- Hollow shaft that carries water through a geared swivel and turns the nozzle.
- Datum: the housing's foot; z along the outflow.
- Two ball bearings, 100 × 140 × 20, at z 8–28 and 56–76. Between them sits a worm wheel, 100 mm bore, with an 8 × 7 × 25 key centred at z 42.
- Fixed seal bore: 100.3 mm, z −19 to 3, with a drain groove at −10.8 to −4.8. Water must be held on both sides of the groove.
- Cover bore: 110.3 mm, z 77.5 to 82; rain must stay out.
- Welded on: stop lugs at z 84–92, a bracket at 93–99 and a 101.6 × 3 stainless elbow at 110.
- Loads: 16 bar; 5.8 kN across the axis at z 199 in a surge; 300 N m peak through the key.
- 200 a year.

Water and welding both ask for 304, turned from hollow bar.

The elbow's 95.6 mm bore can't run right through: the O-ring grooves go down to 94.6 mm and would open into it. I narrow the bore to 86 mm, which leaves 4.3 mm under those grooves, and widen it again between z 78 and 93.

Two 3.5 mm O-rings sit at −13.5 and −2, one on each side of the drain groove. A 110 mm shoulder stops the upper bearing and carries the rain seal. A circlip below the lower bearing holds the stack.

The key's sides see 300 / 0.05 = 6 kN. In the shaft that falls on about 17 × 4 mm, or 88 MPa. Only 3 mm of the key stands in the wheel, so there it's 17 × 3 mm and 118 MPa.

At the 3 mm neck the side load bends with 5.8 × 106 = 615 N m, over 22,250 mm³: 28 MPa. Welding distorts, so the lugs go on first. Bearing seats and seal grooves are then turned in one chucking.

The model, in CadQuery:

```python
"""Spindle."""

import cadquery as cq

RING_PRESS = 0.01
RING_PLAY = 0.015
BEARINGS = {"6201": (12, 32, 10), "7004": (20, 42, 12), "6205": (25, 52, 15), "6209": (45, 85, 19), "61920": (100, 140, 20)}
PIPE_D = 101.6
PIPE_WALL = 3
ELBOW_R = 89
PIPE_BORE = PIPE_D - 2 * PIPE_WALL
TILT_Z = 770
PAD_R = 97
WORM_Z = 42
SWIVEL_BEARINGS, SPINDLE_NOSE, SPINDLE_NECK, SPINDLE_END, RAIN_SEAL_Z, WHEEL_KEY = (8, 56), -18, 84, 110, 79.8, (25, 8, 7)
WATER_SEALS = (-13.5, -2)
PAN_Z = TILT_Z - ELBOW_R - SPINDLE_END
SHIM_T = 3
SHELF_T = 6
SHELF_TOP = TILT_Z - PAD_R - SHIM_T
SPINDLE_THROAT, SPINDLE_THIN = 78, SHELF_TOP - SHELF_T - PAN_Z  # between these the bore opens to the pipe's, so shelf and elbow are welded to a thin wall


def seats(size):
    """The diameters of shaft and housing for a bearing, and its width."""
    d, outside, width = BEARINGS[size]
    return d + RING_PRESS, outside + RING_PLAY, width


def turned(*points):
    """A round piece from its half section through (diameter, z)."""
    return cq.Workplane("XZ").polyline([(d / 2, z) for d, z in points]).close().revolve(360, (0, 0, 0), (0, 1, 0))


def groove(d, floor, z, width):
    """Four corners of a half section, about z."""
    return [(d, z - width / 2), (floor, z - width / 2), (floor, z + width / 2), (d, z + width / 2)]


d, _, width = seats("61920")
nose, shoulder, clip = 99.9, SWIVEL_BEARINGS[1] + width, SWIVEL_BEARINGS[0]
spindle = turned(
    (86, SPINDLE_NOSE), (nose - 2 * 0.6, SPINDLE_NOSE), (nose, SPINDLE_NOSE + 0.6),
    *(p for z in WATER_SEALS for p in groove(nose, 94.6, z, 4.8)),  # O-ring grooves
    (nose, clip - 3.15), (96.5, clip - 3.15), (96.5, clip), (d, clip),  # DIN 471 groove
    (d, shoulder), (110, shoulder), *groove(110, 106.3, RAIN_SEAL_Z, 3.2),  # O-ring against rain and spray
    (110, SPINDLE_NECK), (PIPE_D, SPINDLE_NECK), (PIPE_D, SPINDLE_END),
    (PIPE_BORE, SPINDLE_END), (PIPE_BORE, SPINDLE_THIN), (86, SPINDLE_THROAT),
)
key = (
    cq.Workplane("YZ", origin=(d / 2 - 4, 0, WORM_Z))
    .slot2D(WHEEL_KEY[0], WHEEL_KEY[1], 90)
    .extrude(WHEEL_KEY[2])
)
spindle = spindle.cut(key)  # DIN 6885

result = spindle
```
